The blade of a folding brake lever swings on this screw. Depths run from the front cheek's outer face:

- 0 to 1.35 mm: recess, 6.4 mm across
- to 3.1 mm: front cheek, 5.0 mm bore
- to 9.3 mm: shim, 5.3 mm bore, which the fork keeps from turning, and blade, 5.0 mm bore, which must turn freely
- to 11.5 mm: 5.0 mm bore in the rear cheek, ending in a flat floor
- to 16.0 mm: M3 × 0.5 thread in aluminium

Tightening must not squeeze the fork, and the head may not stand proud. The thread is locked with adhesive at 0.6 Nm. In a panic pull the blade pushes across the screw with about 260 N, and the screw shares a 10 Nm tilting moment with the cheeks. Mud, water and grease; 2,000 a year.

To keep the fork free, the screw has to tighten against something other than its head. Its shoulder ends 11.5 mm deep and seats on the rear cheek's floor. The head is 1.2 mm high in a 1.35 mm recess, so it stays 0.15 mm clear and flush with the cheek.

The shoulder is 4.97 mm across and 10.3 mm long under the head. It runs 2.2 mm into the rear cheek, so both cheeks support it against the tilting moment. A small lead-in helps it find that bore.

Between shoulder and thread, a 1.25 mm relief lets the threading tool run out. About 3 mm of full M3 thread remains, plenty for the 0.6 / (0.2 × 0.003) = 1,000 N of tightening pull.

The size 8 six-lobe socket is as deep as the head is high, and its chip room goes on into the shoulder. The screw is turned from 303 stainless bar, which needs no coating on the bearing surface.

The part in FreeCAD (millimetres):

```python
"""Hinge screw.

z = 0 is the underside of the head, 1.2 mm deep from the front cheek's outer face, and z grows toward the thread.
FRONT_Y (that outer face) and HINGE_SEAT_Y (the shoulder's seat) are measured along the screw from the axis of the pivot bolt in the knuckle, the part with the two cheeks.
"""

import FreeCAD as App
import Part
from FreeCAD import Vector
from math import cos, radians, sin, tan

FRONT_Y = -9.7
HINGE_D, HINGE_SEAT_Y = 5, 1.8  # the hinge screw's shoulder seats inside the rear cheek
T8 = (2.4, 1.7, 1.2, 2.8)
HINGE_HEAD = (6, 1.2, 0.3)
RELIEF = 2.5
LEAD_IN, RUN_PLAY, CHIP_ROOM = 0.3, 0.03, 0.3
HINGE_THREAD, HINGE_PITCH = 3, 0.5
HINGE_SHANK = (HINGE_D, HINGE_SEAT_Y - FRONT_Y - HINGE_HEAD[1], HINGE_THREAD, HINGE_PITCH, 15)


def polar(radius, angle):
    return Vector(radius * cos(radians(angle)), radius * sin(radians(angle)), 0)


def drill_point(diameter, angle=140):
    return diameter / 2 / tan(radians(angle / 2))


def turned(*points):
    """A solid of revolution about Z from the corners (r, z) of its half section."""
    corners = [Vector(r, 0, z) for r, z in points]
    section = Part.Face(Part.makePolygon(corners + corners[:1]))
    return section.revolve(Vector(0, 0, 0), Vector(0, 0, 1), 360)


def shank(diameter, plain, thread, pitch, end, start=0):
    """Corners (r, z) of a shank that ends in a thread with a chamfered tip; a thicker, running one has a lead-in and a relief."""
    radius, major, lead, relief = (diameter - RUN_PLAY) / 2, thread / 2, 0.7 * pitch, plain + RELIEF * pitch
    shoulder = [(radius, start), (radius, plain - LEAD_IN), (radius - LEAD_IN, plain), (major - lead, plain), (major - lead, relief), (major, relief)]
    return [*(shoulder if thread < diameter else [(major, start)]), (major, end - lead), (major - lead, end)]


def six_lobe(across, core, z):
    flank = (0.6 * across + 0.4 * core) / 2
    edges = []
    for angle in range(0, 360, 60):
        start, middle, end = polar(flank, angle - 11), polar(flank, angle + 11), polar(flank, angle + 49)
        edges += [
            Part.Arc(start, polar(across / 2, angle), middle).toShape(),
            Part.Arc(middle, polar(core / 2 + 0.03, angle + 30), end).toShape(),
        ]
    return Part.Face(Part.Wire(edges)).translated(Vector(0, 0, z))


head = HINGE_HEAD
sizes = HINGE_SHANK
socket = T8

(diameter, height, edge), (across, core, depth, mouth) = head, socket
screw = turned((0, -height), (diameter / 2, -height), (diameter / 2, 0), *shank(*sizes), (0, sizes[-1]))
top = min(screw.Faces, key=lambda face: face.CenterOfMass.z)
screw = screw.makeFillet(edge, top.Edges)

# The room that a drill leaves in the head, with its point
drill_end = -height + depth + CHIP_ROOM
drilled = turned((0, -height), (core / 2, -height), (core / 2, drill_end), (0, drill_end + drill_point(core)))
countersink = turned((0, -height), (mouth / 2, -height), (0, -height + drill_point(mouth)))

result = (
    screw
    .cut(six_lobe(across, core, -height).extrude(Vector(0, 0, depth)))
    .cut(drilled)
    .cut(countersink)
)
Part.show(result)
```
